Customers bolt their tools to this part, on the last joint of a six-axis arm; we need 1,500 a year. Measure from the joint's axis and the reducer's output face.

- Reducer: output face 60 across, twelve M3 threads 7 deep on a 52 circle, the first at −6°, and a 3 mm dowel on the same circle at 69°, both anticlockwise from the 20 mm pin, seen from the tool. Its pilot is 30 across and 2 high.
- Hose sleeve: its flange, 29.7 across and 3.04 thick, lies on the pilot and must be nipped by 0.04. A nose 3.7 wide, reaching radius 16.9, must turn with your part. Keep its 18.2 bore open.
- Fixed housing: 80 bore, 90 outside, ending 2 in front of the output face.
- Tool face: 8 in front, with four M5 on a 40 circle at 45° to the pin line, and two 5 H7 holes, 5 deep, 19 and 20 either side of centre.

It carries 6 kg and up to 29 N·m of twist, in dry indoor air.

Tools will be changed often on M5 threads only 8 mm deep, so I choose C45 steel over aluminium. The part is round: it is turned, then drilled and tapped, and nickel plated against rust.

The back bears on the reducer over a 60 mm face. From there it flares to a plate 90 across and 5 thick, which covers the housing's mouth and clears it by 1 mm. A pocket 30 across and 5.00 deep centres on the pilot and takes the sleeve's flange: 2 + 3.04 gives the 0.04 nip. The 24 mm front bore leaves a lip to press on that flange. A 4 mm notch takes the nose.

Twelve M3 screws sit in 3.5 mm deep seats, so their 3 mm heads stay below the tool face. At 3 kN each and friction of 0.15 they hold 12 × 3,000 × 0.15 × 0.026 = 140 N·m, against 29.

The model, in build123d:

```python
"""Tool flange."""

import math
from dataclasses import dataclass, replace
from functools import cache
from build123d import *

J2_X, J2_Z, UPPER_ARM, FOREARM, FLANGE_X = 100, 412, 420, 400, 80
LEAD_IN = 0.5
NECK_TOP = 260
SHOULDER_Z = 263
SHOULDER_FACE = -75.5
ARM_HUB_FACE = -77
ARM_TOP_FACE = -67.5
ELBOW_FRONT = 95
ELBOW_FACE = -66
FOREARM_START = 96.5
FOREARM_CHEEK = -59
WRIST_FACE = -57.5
NOSE_FRONT = 74
PIN_PRESS = 0.02
FLANGE_D, FLANGE_T, FLANGE_RECESS, TOOL_CIRCLE, TOOL_PINS, FLANGE_HEAD_DEPTH = 90, 5, 24, 40, [(-19, 0), (20, 0)], 3.5
THREAD_PITCH = {2.5: 0.45, 3: 0.5, 4: 0.7, 5: 0.8}
CLEARANCE = {2.5: 2.9, 3: 3.4, 4: 4.5, 5: 5.5}


def polar(radius, angle):
    return radius * math.cos(math.radians(angle)), radius * math.sin(math.radians(angle))


def ring_of(circle, count, start=0.0):
    return [polar(circle / 2, start + 360 * k / count) for k in range(count)]


def top(z, x=0, y=0):
    return Plane((x, y, z), (1, 0, 0), (0, 0, 1))


def right(y, x=0, z=0):
    return Plane((x, y, z), (1, 0, 0), (0, -1, 0))


def front(x, y=0, z=0):
    return Plane((x, y, z), (0, 1, 0), (1, 0, 0))


def rear(x, y=0, z=0):
    return Plane((x, y, z), (0, -1, 0), (-1, 0, 0))


def hull(circles, inset=0.0):
    """The face inside a band laid anticlockwise round circles (u, v, radius)."""
    rounds = [(Vector(u, v), r - inset) for u, v, r in circles]
    normals = []
    for (a, ra), (b, rb) in zip(rounds, rounds[1:] + rounds[:1]):
        normals.append(math.degrees(math.atan2((b - a).Y, (b - a).X) - math.acos((ra - rb) / (b - a).length)))
    edges = []
    for k, (centre, r) in enumerate(rounds):
        sweep = (normals[k] - normals[k - 1]) % 360 - 360 * (r < 0)
        arc = [centre + Vector(polar(r, normals[k - 1] + sweep * share)) for share in (0, 0.5, 1)]
        onward, radius = rounds[(k + 1) % len(rounds)]
        edges += [Edge.make_three_point_arc(*arc), Edge.make_line(arc[2], onward + Vector(polar(radius, normals[k])))]
    return Face(Wire(edges))


def outline(corners):
    """The face inside corners (u, v) or (u, v, radius)."""
    points, runs = [Vector(*c[:2]) for c in corners], []
    for k, (corner, p) in enumerate(zip(corners, points)):
        if len(corner) == 2:
            runs.append([p])
            continue
        a, b = (points[k - 1] - p).normalized(), (points[(k + 1) % len(points)] - p).normalized()
        half, r = math.radians(a.get_angle(b)) / 2, corner[2]
        runs.append([p + a * (r / math.tan(half)), p + (a + b).normalized() * (r / math.sin(half) - r), p + b * (r / math.tan(half))])
    edges = []
    for run, onward in zip(runs, runs[1:] + runs[:1]):
        edges += [Edge.make_three_point_arc(*run)] if len(run) > 1 else []
        edges.append(Edge.make_line(run[-1], onward[0]))
    return Face(Wire(edges))


def slab(face, plane, start, end):
    """The face, drawn on the plane, from one height over it to another."""
    return Solid.extrude(plane.offset(start) * face, plane.z_dir * (end - start))


def turned(corners, plane=Plane.XY):
    """The section (radius, height) turned about the plane's normal."""
    return plane * Solid.revolve(Plane.XZ * outline(corners), 360, Axis.Z)


@dataclass(frozen=True, eq=False)
class Holes:
    """Like holes under a plane: "drilled", "tapped", "reamed", "bored" (H7, with a lead-in) or "faced" (a flat floor)."""

    plane: Plane
    spots: list
    d: float
    depth: float
    kind: str = "drilled"
    over: float = 0.5  # how far the cut begins above the plane

    @property
    def drill(self):
        """Diameter and depth of the drilled hole."""
        if self.kind == "tapped":
            return self.d - THREAD_PITCH[self.d], self.depth + 1.6 * THREAD_PITCH[self.d]
        return (round(self.d - 0.2, 1), self.depth + 0.6) if self.kind == "reamed" else (self.d, self.depth)

    def places(self, height=0.0):
        return [self.plane.location * Pos(*spot, height) for spot in self.spots]


def bore(*groups):
    """Cuts the holes from the part that is being built."""
    for holes in groups:
        r, (d, depth) = holes.d / 2, holes.drill
        mouth = [(r + LEAD_IN, holes.over), (r + LEAD_IN, 0), (r, -LEAD_IN)] if holes.kind == "bored" else [(r, holes.over)]
        foot = [(d / 2, -holes.depth), (d / 2, -depth)] if d < holes.d else []
        cutter = turned([(0, holes.over), *mouth, (r, -holes.depth), *foot, (0, -depth)])
        add([place * cutter for place in holes.places()], mode=Mode.SUBTRACT)


def tapped_through(plane, spots, d, wall):
    return Holes(plane, spots, d, wall + 2.2 * THREAD_PITCH[d], "tapped")


def seen_from(plane, points):
    return [tuple(plane.to_local_coords(Vector(p)))[:2] for p in points]


def flipped(plane):
    return Plane(plane.origin, plane.x_dir, -plane.z_dir)


@dataclass(frozen=True)
class Reducer:
    """A hollow strain-wave unit with its crossed-roller bearing. Heights count from the seat under its outer ring."""

    size: int
    outer: float
    outer_h: float
    outer_circle: float
    outer_screws: int
    inner: float
    height: float
    inner_circle: float
    thread: float
    pilot: float
    pilot_h: float
    hollow: float
    shaft: float
    deck: float  # the casting under the outer ring
    wall: float  # the casting on the circular spline
    hub: tuple  # the pulley's hub: diameter, start and end above the circular spline
    pulley_end: float
    first_screw: float = 15

    @property
    def outer_spots(self):
        return ring_of(self.outer_circle, self.outer_screws, 180 / self.outer_screws)

    @property
    def inner_spots(self):
        return ring_of(self.inner_circle, 12, self.first_screw)

    @property
    def dowel(self):
        """Diameter and length of the dowels that clock both rings, each between two screws."""
        return self.thread, 2 * self.thread + 2

    @property
    def outer_dowel(self):
        return [polar(self.outer_circle / 2, 90)]

    @property
    def inner_dowel(self):
        return [polar(self.inner_circle / 2, self.first_screw + 75)]

    @property
    def mesh_r(self):
        return self.size * 2.54 / 2

    @property
    def belt_z(self):
        return (self.hub[2] + self.pulley_end) / 2

    @property
    def o_ring(self):
        return self.outer - 22

    @property
    def sleeve_flange(self):
        return self.hollow + 13, 2


SIZE_25 = Reducer(25, 110, 22, 102, 12, 86, 40, 77, 4, 67, 4, 29, 38, 10, 9, (50, 5, 14), 26)
SIZE_20 = Reducer(20, 90, 19, 84, 12, 70, 36, 62, 3, 54, 4, 21, 30, 9, 9, (42, 5, 14), 26)
SIZE_17 = Reducer(17, 80, 14, 74, 8, 60, 22, 52, 3, 44, 2.5, 21, 27, 8, 6, (37, 3, 10), 18)
SIZE_17_REAR = replace(SIZE_17, pilot=30, pilot_h=2, first_screw=-6)  # J6: driven from the seat's side


@dataclass(frozen=True)
class Stop:
    """A pin or tooth on one link of a joint, and its track in the other."""

    r: float
    angle: float
    sense: int  # in which the pin runs through its track
    pin: tuple  # diameter or width, and length
    wide: float
    deep: float
    buffer: tuple  # width, height and length of a strip or block

    def turn(self, length):
        return math.degrees(length / self.r)


@dataclass(frozen=True, eq=False)
class Joint:
    """The reducer sits in a bore of one link (seat), and the next link is screwed on its circular spline (face)."""

    reducer: Reducer
    seat_link: str
    seat: Plane
    rim: float  # the end face of the seat's link, above the seat
    gap: float
    face_link: str
    shift: tuple  # from the one link's origin to the other's
    seal_r: float = 0  # inside the seal's groove
    stop: Stop = None

    @property
    def face(self):
        return Plane(self.seat.offset(self.reducer.height).origin + Vector(self.shift), self.seat.x_dir, self.seat.z_dir)

    @property
    def seam(self):
        """The end face of the link on the circular spline."""
        return flipped(self.face.offset(self.rim + self.gap - self.reducer.height))


JOINTS = {
    "J1": Joint(SIZE_25, "base", top(NECK_TOP - 14), 14, SHOULDER_Z - NECK_TOP, "shoulder", (0, 0, 0), 71, Stop(64, 180, 1, (12, 45), 13, 4, (10, 12, 120))),
    "J2": Joint(SIZE_25, "shoulder", right(SHOULDER_FACE + 28.5, J2_X, J2_Z), 28.5, SHOULDER_FACE - ARM_HUB_FACE, "upper arm", (-J2_X, 0, -J2_Z), 55.5, Stop(65, -90, -1, (12, 45), 13, 10, (10, 10, 15))),
    "J3": Joint(SIZE_20, "elbow", right(ELBOW_FACE + 15), 15, ELBOW_FACE - ARM_TOP_FACE, "upper arm", (0, 0, UPPER_ARM), 55.5, Stop(SIZE_20.outer_circle / 2, 90, 1, (14, 17), 13, 20.5, (10, 10, 25))),
    "J4": Joint(SIZE_17, "forearm", rear(FOREARM_START + 3), 3, FOREARM_START - ELBOW_FRONT, "elbow", (0, 0, 0), 55.5),
    "J5": Joint(SIZE_17, "wrist", right(WRIST_FACE + 21.5), 21.5, WRIST_FACE - FOREARM_CHEEK, "forearm", (FOREARM, 0, 0), 0, Stop(47, 180, -1, (6, 16), 9, 6.5, (7, 6, 35))),
    "J6": Joint(SIZE_17_REAR, "wrist", front(NOSE_FRONT - 24), 24, FLANGE_X - FLANGE_T - NOSE_FRONT, "flange", (0, 0, 0)),
}
J1, J2, J3, J4, J5, J6 = JOINTS.values()


def face_dowel(unit, face):
    (d, length), plane = unit.dowel, flipped(face)
    return Holes(plane, seen_from(plane, [face.from_local_coords(*unit.inner_dowel)]), d - PIN_PRESS, length / 2, "reamed")


def collar(inside, outside, start, end, edge=0.0):
    """The section of a ring, with chamfers."""
    a, b = inside / 2, outside / 2
    if not edge:
        return [(a, start), (b, start), (b, end), (a, end)]
    return [(a, start + edge), (a + edge, start), (b - edge, start), (b, start + edge), (b, end - edge), (b - edge, end), (a + edge, end), (a, end - edge)]


def revolved(section):
    with BuildPart() as part:
        with BuildSketch(Plane.XZ):
            add(outline(section))
        revolve(axis=Axis.Z)
    return part.part


FLANGE_H = FLANGE_X - J6.face.origin.X
WRIST_SLEEVE_FLANGE = (SIZE_17_REAR.pilot, 3)
SLEEVE_NOSE = 4
FLANGE_POCKET = SIZE_17_REAR.pilot_h + WRIST_SLEEVE_FLANGE[1]
NOSE_NOTCH = [(0, FLANGE_RECESS / 2), (0, SIZE_17_REAR.pilot / 2)]
FLANGE_SECTION = [(SIZE_17_REAR.pilot / 2 + LEAD_IN, 0), (SIZE_17.inner / 2, 0), (SIZE_17.inner / 2 + FLANGE_H - FLANGE_T, FLANGE_H - FLANGE_T), *collar(FLANGE_RECESS, FLANGE_D, FLANGE_H - FLANGE_T, FLANGE_H, LEAD_IN)[2:],
                  (FLANGE_RECESS / 2, FLANGE_POCKET), (SIZE_17_REAR.pilot / 2, FLANGE_POCKET), (SIZE_17_REAR.pilot / 2, LEAD_IN)]
FLANGE_HOLES = [Holes(top(FLANGE_H), SIZE_17_REAR.inner_spots, CLEARANCE[3], FLANGE_H + 1), Holes(top(FLANGE_H), SIZE_17_REAR.inner_spots, 6, FLANGE_HEAD_DEPTH, "faced"),
                tapped_through(top(FLANGE_H), ring_of(TOOL_CIRCLE, 4, 45), 5, FLANGE_H), Holes(top(FLANGE_H), TOOL_PINS, 5, 5, "reamed")]
FLANGE_DOWEL = face_dowel(SIZE_17_REAR, Plane.XY)


@cache
def make_tool_flange():
    with BuildPart() as flange:
        add(revolved(FLANGE_SECTION))
        add(slab(hull([(*end, SLEEVE_NOSE / 2) for end in NOSE_NOTCH]), Plane.XY, -1, FLANGE_POCKET), mode=Mode.SUBTRACT)
        bore(*FLANGE_HOLES, FLANGE_DOWEL)
    return flange.part


result = make_tool_flange()
```
